- 40 a year: the translucent top and bottom skins of a display case on an indoor service robot.
- Datum: the middle of the skin; x across the case, y from back to front.
- It lies flat on two aluminium flanges, with pilots for 2.9 tapping screws at (±230, ±32). The back flange belongs to the case's frame, the front one to a bezel that only the skins join to that frame.
- Side skins stand at both ends, their inner faces at x ±270.
- Back skin and front trim: inner faces at y −44 and y 44.
- The neighbouring skins are 2 thick, and its outside must finish flush with their edges, 2 above the flanges.
- With the side skins it holds the bezel and the trim, about 0.4 kg together. Beyond that it carries little more than its own weight and the touch of a hand.
- The case may warm by 20 K after assembly.

A flat, translucent skin is simplest as opal acrylic sheet, 2 thick and laser-cut, with its corners rounded 1. The real question is warmth, because acrylic grows about three times as much as the aluminium under it.

Between screws 460 apart, 20 K makes a difference of 460 x 47e-6 x 20 = 0.43 mm. Holes of 4 for the 2.9 screws leave 0.55 around each, so the sheet can slide under the heads and the screws do not crack it.

Its length is 539 in a space of 540. Over that length the same warming takes up 0.5, which keeps 0.5 free when warm. Cutting and folding can together be out by some 0.4, so 0.1 is left at the worst. At 539.5 the gap would just close at the limit, with nothing for those errors: the skin could jam between the side skins and bow. The price is a line of 0.5 at each corner when cold. From back to front it is 88 and fills its place. Growth over that width is under 0.1, and the bezel can move forward by that much within the play of the screw holes.

The part in FreeCAD (millimetres):

```python
"""Top or bottom skin of the rear display case. The origin is the middle of its inner face, which lies on the flanges; z points out of the case."""

import FreeCAD as App
import Part
from FreeCAD import Vector

SIDES = (1, -1)
SEAM = 0.5
SKIN = 2
SKIN_SCREW = 12
CASES = {
    "Rear": dict(w=544, h=876, deep=90),
}
SKIN_HOLE = 4


def holes(shape, points, d, depth):
    return shape.cut([Part.makeCylinder(d / 2, depth, p) for p in points])


def pad(w, h, radius, thick):
    box = Part.makeBox(w, h, thick, Vector(-w / 2, -h / 2, 0))
    corners = [e for e in box.Edges if e.BoundBox.ZLength > thick / 2]
    return box.makeFillet(radius, corners)


def level(points, z):
    return [Vector(x, y, z) for x, y in points]


def frame_size(case):
    return case["w"] / 2 - SKIN, case["h"] / 2 - SKIN, case["deep"] - SKIN


def end_screws(case):
    return [s * (frame_size(case)[0] - 40) for s in SIDES]


def skin(w, h, screws):
    return holes(pad(w, h, 1, SKIN), level(screws, 0), SKIN_HOLE, SKIN)


def skin_rows(case):
    return [s * (frame_size(case)[2] / 2 - SKIN_SCREW) for s in SIDES]


case = CASES["Rear"]

# a seam at each end, for warmth and for errors in cutting and folding
result = skin(case["w"] - 2 * SKIN - 2 * SEAM, frame_size(case)[2], [(x, y) for x in end_screws(case) for y in skin_rows(case)])
Part.show(result)
```
